- Carries a propeller motor and its sealed housing, keeps the two in line and fixes them to the hull.
- Datum: motor face z 0, z toward the propeller, y away from the hull's middle.
- Motor: 22 mm body, pilot 10 × 1 mm, three M2 on a 17 mm circle at 90°, 210° and 330°.
- Housing: 32 mm flange from z 4, bore 23 mm down to z 5.7, three M2 threads on 27.5 mm at 30°, 150° and 270°.
- Turning on the axis: 4 mm motor shaft, with a 12 mm coupler from z 6.
- Hull: pad at z 4, from y −10 to −26, outside a 32.4 mm round recess for the flange; two M3 inserts at x ±11, y −18.
- It enters through a 33.4 mm round way with a slot 33.2 mm wide, down to y −26.6.
- Water on the housing and thrust push 80 N toward −z, on the axis. Torque up to 60 mN m.
- Dry air inside; 60 a year.

Motor and housing must share one axis, and the hull's pad cannot be trusted to give it. So the plate does: a 10.02 mm bore takes the motor's pilot, and a raised ring of 22.98 mm enters the housing with 0.02 mm of play. I mill it from 6061-T6 aluminium.

The outline is a 32 mm circle, like the housing's flange, with a heel reaching to y −26. Only the heel touches the hull. Its 3.6 mm holes leave the M3 screws some play, so they do not force the housing sideways.

The 80 N acts 18 mm from those screws. Across their holes 24.8 mm of width is left at 4 mm thickness: 80 × 18 / (24.8 × 4² / 6) = 22 MPa, far below the alloy's yield of about 275.

The motor's screws are countersunk from the housing side, within the raised ring, so nothing stands in the way of the turning parts behind.

The model, in CadQuery:

```python
"""Motor plate."""

import cadquery as cq

MOTOR_HOLES = 17
MOTOR_PILOT = 10
PLATE_T, PLATE_D, PLATE_LUG, PLATE_HEEL, PLATE_CORNER = 4, 32, (11, -18), 26, 5
PLATE_PILOT, PLATE_PILOT_END, PILOT_PLAY = 23, 5.2, 0.02  # the plate is piloted in the housing and screwed to it, so motor and housing stay in line however the hull's pad lies
HOUSING_BOLTS = 27.5

PLATE_LUGS = [(s * PLATE_LUG[0], PLATE_LUG[1]) for s in (-1, 1)]

plate = (
    cq.Workplane("XY")
    .moveTo(-PLATE_D / 2, 0)
    .threePointArc((0, PLATE_D / 2), (PLATE_D / 2, 0))
    .lineTo(PLATE_D / 2, -PLATE_HEEL)
    .lineTo(-PLATE_D / 2, -PLATE_HEEL)
    .close()
    .extrude(PLATE_T)
    .edges("|Z").edges("<Y").fillet(PLATE_CORNER)
)
plate = (
    plate.faces(">Z").workplane(origin=(0, 0, 0))
    .circle((PLATE_PILOT - PILOT_PLAY) / 2)
    .extrude(PLATE_PILOT_END - PLATE_T)
)
plate = (
    plate.faces("<Z").workplane(origin=(0, 0, 0))
    .cskHole(MOTOR_PILOT + PILOT_PLAY, MOTOR_PILOT + 0.6, 90)
)
plate = (
    plate.faces(">Z").workplane(origin=(0, 0, 0))
    .polarArray(MOTOR_HOLES / 2, 90, 360, 3)
    .cskHole(2.2, 4, 90)
)
plate = (
    plate.faces(">Z").workplane(origin=(0, 0, 0))
    .polarArray(HOUSING_BOLTS / 2, 150, 360, 3)
    .hole(2.4)
)
plate = (
    plate.faces(">Z").workplane(origin=(0, 0, 0))
    .pushPoints(PLATE_LUGS)
    .hole(3.6)
)

result = plate
```
